- Clamps a gas valve in the front wall of a stove, and stops the valve's stem from being screwed out.
- Datum: the face that bears on the lock washer.
- The valve's neck, M12 x 1, stands 6.2 mm out beyond this face.
- The 6 mm stem runs through the middle. It has a 7.9 mm collar whose end is at 8.45 mm with the valve shut, and must be stopped after rising 0.75 mm.
- Stopped by a strong hand, the collar pushes outward with about 900 N.
- Room: a 20 mm round opening in the control surround, which is fitted later; the knob's back is 12 mm from the datum.
- Warm and outdoors, sometimes splashed.
- 180,000 a year.

The clamp and the stop can be one part: a nut with a floor. I cut it from 16 mm hexagon brass bar, which needs no plating and gives a spanner its flats as supplied. Over the corners it is 18.5 mm, inside the 20 mm opening.

The thread is 7.7 mm deep, so the 6.2 mm neck never bottoms before the nut is tight. Above it a plain 11 mm bore ends in a ledge at 9.2 mm, exactly where the collar should stop. The ledge's hole is 6.5 mm: it passes the stem with 0.5 mm to spare and holds the collar.

The ledge is 1.8 mm thick. With 900 N near its hole, about 1.9 mm in from the bore, bending reaches roughly 90 MPa, which the brass stands easily. The nut is 11 mm high in all and leaves 1 mm to the knob.

CAD program (FreeCAD, mm):

```python
"""Cap nut."""

import math

import FreeCAD as App
import Part
from FreeCAD import Vector

NECK_D = 12
STEM_D = 6
NUT_AF = 16
NUT_H = 11
NUT_DEEP = 9.2

NUT_THREAD, NUT_HOLE = NUT_DEEP - 1.5, STEM_D + 0.5

outside = [(NUT_AF - 0.4, 0), (NUT_AF + 3, 1), (NUT_AF + 3, NUT_H - 1), (NUT_AF - 0.4, NUT_H)]

profile = [Vector(0, 0, 0)] + [Vector(d / 2, 0, z) for d, z in outside] + [Vector(0, 0, NUT_H)]
turned = Part.Face(Part.makePolygon(profile + profile[:1])).revolve(
    Vector(0, 0, 0), Vector(0, 0, 1), 360
)

corner_r = NUT_AF / math.cos(math.pi / 6) / 2
corners = [
    Vector(corner_r * math.cos(i * math.pi / 3), corner_r * math.sin(i * math.pi / 3), 0)
    for i in range(6)
]
hexagon = Part.Face(Part.makePolygon(corners + corners[:1])).extrude(Vector(0, 0, NUT_H))

result = (
    hexagon.common(turned)
    .cut(Part.makeCylinder(NECK_D / 2, NUT_THREAD))
    .cut(Part.makeCylinder((NECK_D - 1) / 2, NUT_DEEP))
    .cut(Part.makeCylinder(NUT_HOLE / 2, NUT_H))
    .removeSplitter()
)
Part.show(result)
```
